Between the fourth joint's reducer and the wrist casting of a robot arm sits a ring that turns with the wrist. From the reducer's output face (150 across, nine M8 in three groups on a 126 circle) the wrist's flange face lies 34 mm on; that flange is 216 across and 20 thick, with a 150 H7 recess 5 deep and ten M8 clearance holes on a 195 circle, its screws entering from the wrist's side. Seen from the wrist and counted anticlockwise, the reducer's groups have their middles at 60, 180 and 300 degrees, with 22 between screws; the wrist's holes stand at -28 and -15, every 30 from 15 to 195, and at 208. Each neighbour has a hole for a 6 mm dowel: the reducer at 337 degrees on the 126 circle, the wrist at 270 on the 195 circle. Old grease leaves the reducer by its 60 mm centre hole, and needs a way out through this ring that a plug can shut. The reducer's fixed housing, 216 across, ends 6 mm behind the output face and must not be touched, a cable tube with a 42 mm seat has to be held on the axis, and grease must stay inside, under a peak torque of 1000 N m, a bending moment of 800 N m and, once in a runaway, about 14 kN m; 200 a year.

Everything here is round and coaxial, so I turn it from 6061-T6 bar and drill it in a jig; a casting would need nearly every face machined anyway.

A rim reaches 3 mm back over the reducer's output and centres on its 150 mm diameter, which leaves 3 mm to the fixed housing. The neck is 184 across, and a 20 mm flange of 216 matches the wrist. Its ten M8 threads run right through, so a 35 mm screw, after the wrist's own flange, still holds in 15 mm of aluminium. A 149.9 spigot, 4 high, centres the wrist.

The reducer's screws go in from the wrist's side, with their heads sunk to leave 21 mm of grip. The tube is pressed into a 42 mm seat, and an O-ring recess round it keeps grease from the screws. Dowels clock both faces.

The part in build123d (millimetres):

```python
"""Wrist adapter."""

import math
from types import SimpleNamespace as Sizes
from typing import NamedTuple
from build123d import *

FORE_LENGTH = 1455


def facing(origin, z, x=None):
    """A frame at origin whose z points the given way."""
    return Location(Plane(origin, x_dir=x or ((1, 0, 0) if abs(z[0]) < 0.9 else (0, 1, 0)), z_dir=z))


UP = (0, 0, 1)
AHEAD = (1, 0, 0)
FLIP = Rot(180, 0, 0)
STOCK = 3  # on the machined faces of castings
LEAD_IN = 0.5
SEAL_ANGLE = 20  # of the longer lead-in over which a seal or a cable passes
SEAL_SLOPE = math.tan(math.radians(SEAL_ANGLE))
LINK_PLAY = 0.1
PITCH = {3: 0.5, 4: 0.7, 5: 0.8, 6: 1, 8: 1.25, 10: 1.5, 12: 1.75, 16: 2, 20: 2.5}
CLEAR = {3: 3.4, 4: 4.5, 5: 5.5, 6: 6.6, 8: 9, 10: 11, 12: 13.5, 16: 17.5, 20: 22}
COUNTERBORE = {5: 10, 6: 11, 8: 15, 12: 20}
WRIST_DOWEL = Sizes(d=6, length=16, lead=1.2, out=6, press=0.02, head=5.92, land=1.5)
SLIP = 0.02
GREASE_PLUG = Sizes(d=10, pitch=1, length=8, key=5)


def around(circle, angles):
    return [(circle / 2 * math.cos(math.radians(a)), circle / 2 * math.sin(math.radians(a))) for a in angles]


def polar(radius, angle):
    return around(2 * radius, [angle])[0]


def bolt_circle(circle, count, start=0):
    return around(circle, [start + 360 * k / count for k in range(count)])


def clusters(circle, count, step):
    """Three groups of holes, between a reducer's three cranks."""
    return around(circle, [middle + step * (k - (count - 1) / 2) for middle in (60, 180, 300) for k in range(count)])


BEARING_6810 = (50, 65, 7)
R4 = Sizes(joint="J4", flange=216, pilot=176, carrier=150, nose=6, front=6, back=65, tail=75, length=88, hole=60, crank=53, gear=56, ratio=53, rated=490, kg=14.6,
           screw=8, circle=bolt_circle(196, 12, 15), bolts={8: clusters(126, 3, 22)}, face_seal=(70, 2), dowel=WRIST_DOWEL, case_pin=polar(98, 300), carrier_pin=polar(63, 23), bearing=BEARING_6810)
O_RING_SQUEEZE = 0.24
J4_TUBE = Sizes(outer=40, inner=34, seat=42, seat_length=18, collar=49, thick=4, length=171, taper=4.5, flare=6)
RING_BACK = 956
J4_FACE = RING_BACK + R4.back
ADAPTER_NECK = 184
ADAPTER_STEP = -420
WRIST_FLANGE_D = 216
WRIST_FACE = -400
WRIST_PILOT = 150
WRIST_SCREWS, WRIST_PIN = around(195, (-28, -15, 15, 45, 75, 105, 135, 165, 195, 208)), (0, -97.5)  # none between 208 and 332 degrees, where the wrist casting leaves a driver no room


class Seat(NamedTuple):
    """A round face at z = 0 with bores (diameter, depth) below it; the cut begins at rise. sealed is the bore that an O-ring enters, and the length of its lead-in."""
    name: str
    at: Location
    face: float = 0
    bores: tuple = ()
    rise: float = 2 * STOCK
    sealed: tuple = (0, 0)


class Flat(NamedTuple):
    """A face at z = 0, milled over a length and a width."""
    name: str
    at: Location
    length: float
    width: float
    rise: float = 2 * STOCK
    corner: float = 0


class Holes(NamedTuple):
    """Holes from z = 0 down: plain, reamed, tapped to a depth, or with a flat sink (diameter, depth)."""
    name: str
    at: Location
    points: list
    d: float
    depth: float
    thread: float = 0
    pitch: float = 0
    sink: tuple = ()
    reamed: bool = False
    rise: float = 0

    @property
    def drill(self):
        return round(self.d - self.pitch + 0.001, 1)


def grease_port(at, depth, plug=GREASE_PLUG):
    """Each reducer has an inlet behind its planet gears and an outlet at its carrier's face, so that new grease drives the old through discs and bearings."""
    return Holes("grease port", at, [(0, 0)], plug.d, depth, plug.length + 2 * plug.pitch, plug.pitch, rise=2)


def dowel_hole(at, point, dowel, slip=False):
    return Holes("dowel", at, [point], dowel.d + (SLIP if slip else -dowel.press), (dowel.out if slip else dowel.length - dowel.out) + 1, reamed=True)


def turned(profile):
    """The solid of a profile of (radius, z) points."""
    with BuildPart() as solid:
        with BuildSketch(Plane.XZ):
            Polygon(*profile, align=None)
        revolve(axis=Axis.Z)
    return solid.part


def lead_ins(seat):
    """For each bore of a seat, whether its mouth lies in a machined face and is chamfered."""
    tops, wider = [0, *(depth for _, depth in seat.bores)], [seat.face, *(d for d, _ in seat.bores)]
    return [outer - d >= 8 and depth - top >= 3 for (d, depth), top, outer in zip(seat.bores, tops, wider)]


def cutters(features):
    """The metal that the features take away."""
    solids = []
    for f in features:
        if isinstance(f, Flat):
            outline = Face.make_rect(f.length, f.width)
            solids.append(f.at * Solid.extrude(outline.fillet_2d(f.corner, outline.vertices()) if f.corner else outline, (0, 0, f.rise)))
        elif isinstance(f, Seat):
            profile, z = [(0, f.rise), *([(f.face / 2, f.rise), (f.face / 2, 0)] if f.face else [])], 0 if f.face else f.rise
            for (d, depth), lead in zip(f.bores, lead_ins(f)):
                wide, long = (SEAL_SLOPE * f.sealed[1], f.sealed[1]) if d == f.sealed[0] else (LEAD_IN, LEAD_IN)
                profile += [(d / 2 + wide, z), (d / 2, z - long)] if lead else [(d / 2, z)]
                profile.append((d / 2, z := -depth))
            solids.append(f.at * turned([*profile, (0, z)]))
        else:
            r = f.drill / 2
            mouth = [(f.sink[0] / 2, f.rise), (f.sink[0] / 2, -f.sink[1]), (f.d / 2, -f.sink[1])] if f.sink else [(f.d / 2, f.rise)]
            thread = [(f.d / 2, -f.thread), (r, -f.thread)] if f.thread else []
            hole = turned([(0, f.rise), *mouth, *thread, (r, -f.depth), (0, -f.depth - 0.6 * r)])
            solids += [f.at * Pos(x, y) * hole for x, y in f.points]
    return solids


def seal_recess(reducer, face=0):
    """Diameter and depth of the recess for the O-ring under a carrier, whose seat lies face deep."""
    bore, cord = reducer.face_seal
    return bore + 2 * cord, face + round(cord * (1 - O_RING_SQUEEZE), 1)


def carrier_holes(at, reducer, depth, sink=0, across=0):
    return [Holes("carrier screws", at, points, CLEAR[d], depth + 2, sink=(across or COUNTERBORE[d], sink) if sink else ()) for d, points in reducer.bolts.items()]


def carrier_dowel_hole(at, reducer):
    return dowel_hole(at, reducer.carrier_pin, reducer.dowel)


def radial(angle, radius, z):
    """A frame on a cylinder about z, looking outward, with x along the cylinder."""
    return Rot(0, 0, angle) * facing((radius, 0, z), AHEAD, UP)


class Lathe(NamedTuple):
    """A turned piece: (diameter, from z, to z) of each step outside and inside. tapers gives the length of each long lead-in by its side (1 outside, -1 inside) and its z."""
    outside: list
    inside: list
    tapers: dict = {}


def lead_in(way, z, tapers):
    """Width and length of the lead-in at a corner."""
    return (SEAL_SLOPE * tapers[way, z], tapers[way, z]) if (way, z) in tapers else (LEAD_IN, LEAD_IN)


def edge_points(steps, way, tapers):
    """The (radius, z) of a run of steps, with a lead-in on each corner that stands out."""
    points = []
    for k, (d, low, high) in enumerate(steps):
        r, ends = d / 2, [steps[j][0] if 0 <= j < len(steps) else d - way * 9 for j in (k - 1, k + 1)]
        first, last = (d > 14 and way * (d - other) > 3 * LEAD_IN and lead_in(way, z, tapers) for other, z in zip(ends, (low, high)))
        points += [(r - way * first[0], low), (r, low + first[1])] if first else [(r, low)]
        points += [(r, high - last[1]), (r - way * last[0], high)] if last else [(r, high)]
    return points


ADAPTER_FACE, ADAPTER_GRIP = FORE_LENGTH + WRIST_FACE - J4_FACE, 21
J4_RECESS = seal_recess(R4)
ADAPTER = Lathe([(ADAPTER_NECK, -3, FORE_LENGTH + ADAPTER_STEP - J4_FACE), (WRIST_FLANGE_D, FORE_LENGTH + ADAPTER_STEP - J4_FACE, ADAPTER_FACE), (WRIST_PILOT - LINK_PLAY, ADAPTER_FACE, ADAPTER_FACE + 4)],
                [(R4.carrier, -3, 0), (J4_RECESS[0], 0, J4_RECESS[1]), (J4_TUBE.seat, J4_RECESS[1], J4_TUBE.seat_length), (100, J4_TUBE.seat_length, ADAPTER_FACE + 4)])
J4_OUTLET, J4_OUTLET_R = radial(240, ADAPTER_NECK / 2, 8), 27


def adapter_holes():
    top, face = ADAPTER_FACE + 4, Pos(0, 0, ADAPTER_FACE)
    return [*carrier_holes(Pos(0, 0, top), R4, top - 1, top - ADAPTER_GRIP), Holes("wrist screws", face, WRIST_SCREWS, 8, 26, 23, PITCH[8]), dowel_hole(face, WRIST_PIN, WRIST_DOWEL),
            carrier_dowel_hole(FLIP, R4), grease_port(J4_OUTLET, ADAPTER_NECK / 2 - J4_OUTLET_R), Holes("grease way", FLIP, [polar(J4_OUTLET_R, -240)], 6, 8)]


shape = ADAPTER
features = adapter_holes()

with BuildPart() as piece:
    with BuildSketch(Plane.XZ):
        Polygon(*edge_points(shape.outside, 1, shape.tapers), *edge_points(shape.inside, -1, shape.tapers)[::-1], align=None)
    revolve(axis=Axis.Z)
    if features:
        add(cutters(features), mode=Mode.SUBTRACT)

result = piece.part
```
